- End stop of a robot's wrist bend: fixed in the forearm's cheek, it meets the ends of a groove in the swinging wrist head.
- Datum: the cheek's inner face.
- Cheek: a through hole 10 H7, 10 long, 30 from the bend axis. Only its outer end can be reached once the wrist is in place. The flange of the wrist's stub, 54 across and centred on the bend axis, is screwed down on the face round that end and covers 2 mm of the hole.
- Wrist head: starts 1.5 from the datum; its groove is 10 wide, with its floor 6 from the datum.
- A bought rubber pad, 5.8 bore, 9 outside and 5.5 long, softens the contact and is carried by this part.
- Load: the joint's peak torque of 37 N m, which is 1.2 kN at the pin.
- It must be replaceable from outside. 2,000 a year.

Everything has to go in through the 10 mm hole from outside, pad included. So the pin has a body that fits the hole and a thinner nose for the pad, which at 9 mm passes through.

The body is 10 mm long and turned to 10.04, a press fit that holds without a head or a screw. The nose is 6 mm across, so the 5.8 pad is stretched over it and stays on. It is 5.5 long and ends 0.5 mm above the groove's floor.

The groove bears on the nose about 3.5 mm from the cheek. That gives 1,230 N × 3.5 mm = 4.3 N m, and 4.3 N m / 21.2 mm³ = 203 MPa at the root of the nose. 42CrMo4 bears that with a good margin.

An M4 thread in the back end takes a puller, so the pin comes out the way it went in, once the stub is unscrewed and drawn back. The pin goes in before the stub, and its back end must not stand proud, or the stub's flange won't seat. It is turned from bar, tumbled and blackened.

The model, in CadQuery:

```python
"""Small stop pin."""

import cadquery as cq

LEAD = 0.5  # lead-in chamfer
SMALL_NOSE = 6
PIN_TIGHT = 0.04

# so long in its link, and so far out of it; the thread for a puller
PIN_D, PIN_LENGTH, PIN_OUT, PULLER = 10, 10, 5.5, 4
PULLER_PITCH = 0.7

PIN_R = (PIN_D + PIN_TIGHT) / 2  # z = 0 lies flush with the forearm; the nose, which takes the pad, looks to +z
PIN_PROFILE = [(0, -PIN_LENGTH), (PIN_R - LEAD, -PIN_LENGTH), (PIN_R, LEAD - PIN_LENGTH), (PIN_R, -1), (PIN_R - 0.3, 0), (SMALL_NOSE / 2, 0),
               (SMALL_NOSE / 2, PIN_OUT - LEAD), (SMALL_NOSE / 2 - LEAD, PIN_OUT), (0, PIN_OUT)]

piece = cq.Workplane("XZ").polyline(PIN_PROFILE).close().revolve(360, (0, 0, 0), (0, 1, 0))

# Thread for a puller
depth = 1.5 * PULLER
bottom = cq.Workplane("XY", origin=(0, 0, -PIN_LENGTH))
thread = bottom.circle(PULLER / 2).extrude(depth)
core = bottom.circle((PULLER - PULLER_PITCH) / 2).extrude(depth + 2 * PULLER_PITCH)

result = piece.cut(thread).cut(core)
```
